An emergency stop box is screwed to the outer face of a slotted aluminium rail, one at each end of a driverless vehicle. Its plastic floor is only 2.5 thick, and both screws lie over open slots. We want a firm, flat seat between box and rail.

From the centre of the box, x along the rail and y up:
- Box: 68 x 68, with M4 screws at (27, 20) and (-27, -20).
- Rail: level slots at y ±20, mouths 8.2 wide. Its lower edge is at y -40; other fittings begin at y 42.
- Lead: leaves the box at the centre in a 10.5 mm insulating sleeve that runs on through the rail.

People hit the button hard, straight toward the rail. Indoors. 200 a year.

Pulled tight over an 8.2 mm slot, a thin plastic floor would bend into the mouth. A 2 mm sheet of 5052 aluminium bridges the slot and gives the floor a continuous seat. A blow on the button passes through it to the lands of the rail in pure compression, so it needs no more thickness. Against an aluminium rail the same metal also needs no coating.

At 74 x 70 mm it shows 3 mm beside the box and 1 mm above and below, so the whole floor is supported even when the screws sit to one side of their holes. It stays 5 mm above the rail's lower edge.

There are two 4.5 mm holes on the diagonal for the M4 screws, and one of 11 mm for the sleeve. The corners are rounded to 5 mm. It is laser-cut flat, and tumbling takes off the burrs that could cut a lead or a finger.

The model, in FreeCAD:

```python
"""Stop plate."""

import FreeCAD as App
import Part
from FreeCAD import Vector

BOTH = (1, -1)
CLEAR = {3: 3.4, 4: 4.5, 5: 5.5, 6: 6.6, 8: 9}
SLOT_STEP = 40
STOP_BOX_SCREWS = (54, SLOT_STEP)
STOP_PLATE = (74, 70, 2)
STOP_LEAD = 11


def drill(shape, d, depth, points):
    """Holes that enter at points, from above."""
    holes = [Part.makeCylinder(d / 2, depth, Vector(x, y, z - depth)) for x, y, z in points]
    return shape.cut(holes)


def slab(w, h, r, z0, z1):
    """A plate with round corners between two heights."""
    box = Part.makeBox(w, h, z1 - z0, Vector(-w / 2, -h / 2, z0))
    corners = [e for e in box.Edges if e.BoundBox.ZLength > (z1 - z0) / 2]
    return box.makeFillet(r, corners)


w, h, t = STOP_PLATE
plate = slab(w, h, 5, 0, t)
plate = drill(plate, CLEAR[4], t, [(s * STOP_BOX_SCREWS[0] / 2, s * STOP_BOX_SCREWS[1] / 2, t) for s in BOTH])
plate = drill(plate, STOP_LEAD, t, [(0, 0, t)])

result = plate
Part.show(result)
```
